A quadcopter carries its battery on its roof, and this part is the roof. Positions are in mm from the centre of the aircraft, x forward, y left.

- It rests on eight posts, 5 mm across with M3 threads, at (±34, ±10), (-95.5, ±11.5) and (85.5, ±16.5).
- Two upright camera cheeks of 2.5 mm sheet, centred on y = ±10.75, each put up a tab 5 mm long and 1.8 high at x = 88. The tabs need sideways hold only.
- An SMA aerial socket with a 6.35 mm thread sits on the centreline near the tail, at x = -86.
- The battery, up to 750 g, lies over the middle on a pad 57 x 26 mm and is strapped round the part between the posts at x = ±34. At full thrust it presses down with 58 N.
- It sits high on the aircraft, so every gram counts. 400 a year.

The 58 N is spread over 57 mm between posts 68 mm apart, which bends the plate with about 570 N mm. In 2 mm carbon-epoxy sheet I can afford to open up the middle. Five alternating triangles leave at least 10.6 mm of the 27 mm width, so the stress is 570 / 7.1 = 80 MPa, against 600 MPa. The strips between the triangles run diagonally and tie the two edges together.

The waist stays 27 mm wide between the posts so that a strap can go round it. Nose and tail widen where the posts stand, which makes the plate 196 x 42 mm overall. Two long windows take out more mass.

The slots for the cheeks' tabs are 2.7 mm wide, to hold 2.5 mm sheet sideways. They are longer than the tabs, so the plate drops on without being forced. Plain round slot ends suit the cutter. Everything is drilled and routed in one set-up, with no tooling to pay for at 400 a year.

CAD program (CadQuery, mm):

```python
"""Top plate."""

import cadquery as cq

CORNERS = [(-1, -1), (1, -1), (1, 1), (-1, 1)]  # signs of x and y: rear right, front right, front left, rear left
SIDES = (-1, 1)
TOP_T = 2
CAMERA_T = 2.5
M3_CLEAR = 3.2
TAIL_POST, WAIST_POST, NOSE_POST = (-95.5, 11.5), (34, 10), (85.5, 16.5)
TOP_EDGE = [
    (-96, 4.5, 2), (-102.5, 10, 2), (-99.5, 16.5, 3), (-91, 16.5, 3), (-86, 13, 3), (-79, 15.5, 4), (-72, 12.5, 5), (-44, 13.5, 10),
    (-38, 15, 4), (-30, 15, 4), (-26, 13.5, 5), (26, 13.5, 5), (30, 15, 4), (38, 15, 4), (44, 14, 10), (75, 14, 4), (80.5, 21, 4),
    (89, 21, 4), (94, 16.5, 3), (94, 7.5, 1.5), (87, 4.5, 2),
]
TOP_WINDOWS = [[(-74, 5, 3), (-43, 8.5, 4)], [(46, 4, 3), (78, 4, 3)]]
AERIAL_X, AERIAL_D = -86, 6.5  # SMA bulkhead socket
LATTICE_PITCH, LATTICE_BASE, LATTICE_H, LATTICE_R, LATTICE_COUNT = 11, 15, 9.5, 1.5, 5
CAMERA_BAY = 19  # standard micro camera
HEAD_TAB = 88
HEAD_TAB_L = 5
TAB_PLAY = 0.2


def rounded(corners):
    """A polygon whose corners are (x, y, radius)."""
    points = [(x, y) for x, y, _ in corners]
    shape = cq.Sketch().polygon(points + points[:1])
    for x, y, radius in corners:
        shape = shape.reset().vertices(cq.selectors.NearestToPointSelector((x, y, 0))).fillet(radius)
    return shape.reset()


def both_sides(half):
    """The corners of an outline that is symmetric about the x axis, from those at +y, rear to front."""
    return [(x, -y, r) for x, y, r in half] + half[::-1]


def pair(x, y):
    return [(x, side * y) for side in SIDES]


def four(x, y):
    return [(a * x, b * y) for a, b in CORNERS]


END_POSTS = pair(*TAIL_POST) + pair(*NOSE_POST)
POSTS = four(*WAIST_POST) + END_POSTS
CAMERA_Y = (CAMERA_BAY + CAMERA_T) / 2

windows = [rounded(both_sides(window)) for window in TOP_WINDOWS]
for k in range(LATTICE_COUNT):
    x, y = (k - LATTICE_COUNT // 2) * LATTICE_PITCH, LATTICE_H * (-1) ** k
    half_base = y / LATTICE_H * LATTICE_BASE / 2
    windows.append(rounded([(x - half_base, -y, LATTICE_R), (x + half_base, -y, LATTICE_R), (x, y, LATTICE_R)]))

plate = cq.Workplane("XY").placeSketch(rounded(both_sides(TOP_EDGE))).extrude(TOP_T)
plate = plate.cut(cq.Workplane("XY").placeSketch(*windows).extrude(TOP_T))

cutouts = (
    cq.Workplane("XY")
    .pushPoints([(AERIAL_X, 0)])
    .circle(AERIAL_D / 2)
    .pushPoints(pair(HEAD_TAB, CAMERA_Y))
    .slot2D(HEAD_TAB_L + CAMERA_T + TAB_PLAY, CAMERA_T + TAB_PLAY)
    .pushPoints(POSTS)
    .circle(M3_CLEAR / 2)
    .extrude(TOP_T)
)

result = plate.cut(cutouts)
```
